Design the housing for a key switch and a push button on the shoulder bar of a powered lifting suit, where the wearer reaches them with either hand. Both switches have M16 bodies that reach 26 mm behind the panel, with nuts 21 mm across flats. The housing stands on a flat metal base. Along the bar from its tip, 3.5 mm tapping screws come up through that base at -6 mm, 28 mm to each side, and two M5 button heads, 2.75 mm high, stand on the middle line at 12 and 32 mm. One 3 mm lead leaves toward the wearer's back. There is room from -20 to 50 mm along the bar, 42 mm to each side and 40 mm up. Indoors, ten a year, thumb pushes only.

At ten a year a mould makes no sense, so the pod is sintered in PA12 as one box, open below: 62 x 76 x 34 mm, with 2.4 mm sides and a 2 mm roof.

The height comes from the switches. Their bodies end 8 mm above the base, clear of the screw heads. They sit side by side in 16.4 mm holes, 40 mm apart. The nuts measure 24 mm over their corners, so about 16 mm stays free between them for a spanner.

Two 9 mm pillars run from the base to the roof, with 2.8 mm pilot holes 10 mm deep for the tapping screws. The lead leaves by a 5.5 mm hole in the rear wall, 8 mm up, sized for a push-in bush. The roof's edges slope in by 2 mm, and the corners have a 6 mm radius, so that sleeves don't catch on it.

The part in FreeCAD (millimetres):

```python
"""Switch pod."""

import math

import FreeCAD as App
import Part
from FreeCAD import Vector

CLEAR = {3: 3.4, 4: 4.5, 5: 5.5, 6: 6.6, 8: 9}
TAPPING_PILOT = 2.8
WALL = 2  # sintered covers
POD = (62, 76, 34)
POD_X = 14
POD_SWITCHES, POD_BOLTS = {"Key switch": (POD_X + 8, -20), "Release button": (POD_X + 8, 20)}, [(POD_X - 20, y) for y in (-28, 28)]
PANEL_D = 16


def pod_outline(z, inset, radius):
    """The pod's rounded outline at height z, its sides moved inward."""
    dx, dy = POD[0] / 2 - inset - radius, POD[1] / 2 - inset - radius
    corners = []
    for x, y, start in ((-dx, -dy, 180), (dx, -dy, 270), (dx, dy, 0), (-dx, dy, 90)):
        angles = [math.radians(start + turn) for turn in (0, 45, 90)]
        corners.append([Vector(POD_X + x + radius * math.cos(a), y + radius * math.sin(a), z) for a in angles])
    edges = []
    for (a, middle, b), following in zip(corners, corners[1:] + corners[:1]):
        edges.append(Part.Arc(a, middle, b).toShape())
        edges.append(Part.LineSegment(b, following[0]).toShape())
    return Part.Wire(edges)


def faceted(levels, radius):
    """A body through outlines [(height, inset), ...]."""
    return Part.makeLoft([pod_outline(h, inset, radius) for h, inset in levels], True, True)


def rod(d, z0, z1, point):
    return Part.makeCylinder(d / 2, z1 - z0, Vector(*point, z0))


body = faceted([(0, 0), (POD[2] - 6, 0), (POD[2], 2)], 6)

# The room inside, open at the bottom, with a post left standing for each bolt
gap = WALL * 1.2
room = faceted([(-1, gap), (POD[2] - 6, gap), (POD[2] - WALL, 2 + gap)], 6 - WALL)
for point in POD_BOLTS:
    room = room.cut(rod(9, 0, POD[2], point))
part = body.cut(room)

for point in POD_BOLTS:
    part = part.cut(rod(TAPPING_PILOT, 0, 10, point))
part = part.cut(Part.makeCylinder(CLEAR[5] / 2, 7, Vector(POD_X + POD[0] / 2 - 6, 0, 8), Vector(1, 0, 0)))
for point in POD_SWITCHES.values():
    part = part.cut(rod(PANEL_D + 0.4, -1, POD[2] + 1, point))

result = part.removeSplitter()
Part.show(result)
```
